This part holds the supply inlet, power switch and USB socket at the back of a desktop instrument. It stands against a pedestal with two solid cheeks, each 13 mm wide and 17 mm high, whose outer edges are 110 mm apart; the well between them takes the sockets' bodies. Around it the housing leaves an opening 110.8 mm wide and 32.4 mm high above the foot, with 2.4 mm corners. The inlet has an 8 mm thread and a 13 mm nut, the rocker snaps into a standard 19 x 13 mm cut-out, and the USB type B socket has a 12 x 11 mm nose and two M3 threads 26 mm apart. Plugs are pushed in with up to 40 N, indoors. Yearly need: 150.

Three cut-outs in a flat plate suit laser-cut sheet, here 2 mm 5052-H32, deburred and painted. The outline is 110 x 31.7 mm, starts 0.3 mm above the foot and leaves 0.4 mm of play in the housing.

Two 3.4 mm holes, 99 mm apart and 13 mm up, put the screws in the cheeks. All sockets sit 17 mm up: USB 22 mm left of centre, rocker 10 mm right, inlet 33 mm right. There the inlet's nut, 15 mm across its corners, still clears the cheek by 1.5 mm.

A 40 N push on the USB plug bends the plate between its screws: 40 x 27.5 x 71.5 / 99 = 794 N mm. Beside the cut-out 20 mm of height remains, so the stress is 794 / 13.4 = 59 MPa, well within the sheet's strength.

The part in FreeCAD (millimetres):

```python
"""Socket panel."""

import FreeCAD as App
import Part
from FreeCAD import Vector

PEDESTAL_WIDTH = 110
PANEL_HEIGHT = 32
PANEL_THICK = 2
PANEL_SCREW = (49.5, 13)
SOCKET_RISE = 17
JACK_X, ROCKER_X, USB_X, USB_EARS = 33, 10, -22, 26
SKIRT_GAP = 0.3
CLEAR = {1.6: 1.8, 2: 2.4, 2.5: 2.9, 3: 3.4, 4: 4.5, 5: 5.5}


def rounded_box(width, height, radius, corner):
    box = Part.makeBox(width, height, PANEL_THICK, corner)
    return box.makeFillet(radius, [e for e in box.Edges if e.BoundBox.ZLength > PANEL_THICK / 2])


panel = rounded_box(PEDESTAL_WIDTH, PANEL_HEIGHT - SKIRT_GAP, 2, Vector(-PEDESTAL_WIDTH / 2, SKIRT_GAP, 0))

holes = [Part.makeCylinder(CLEAR[3] / 2, PANEL_THICK, Vector(side * PANEL_SCREW[0], PANEL_SCREW[1], 0)) for side in (-1, 1)]
holes += [Part.makeCylinder(CLEAR[3] / 2, PANEL_THICK, Vector(USB_X + side * USB_EARS / 2, SOCKET_RISE, 0)) for side in (-1, 1)]
holes.append(Part.makeCylinder(8.2 / 2, PANEL_THICK, Vector(JACK_X, SOCKET_RISE, 0)))  # 5.5 x 2.1 barrel socket, M8
holes.append(Part.makeBox(19.2, 12.9, PANEL_THICK, Vector(ROCKER_X - 19.2 / 2, SOCKET_RISE - 12.9 / 2, 0)))  # standard 19 x 13 rocker switch
holes.append(rounded_box(12.6, 11.6, 0.5, Vector(USB_X - 12.6 / 2, SOCKET_RISE - 11.6 / 2, 0)))  # USB 2.0 type B

for hole in holes:
    panel = panel.cut(hole)

result = panel
Part.show(result)
```
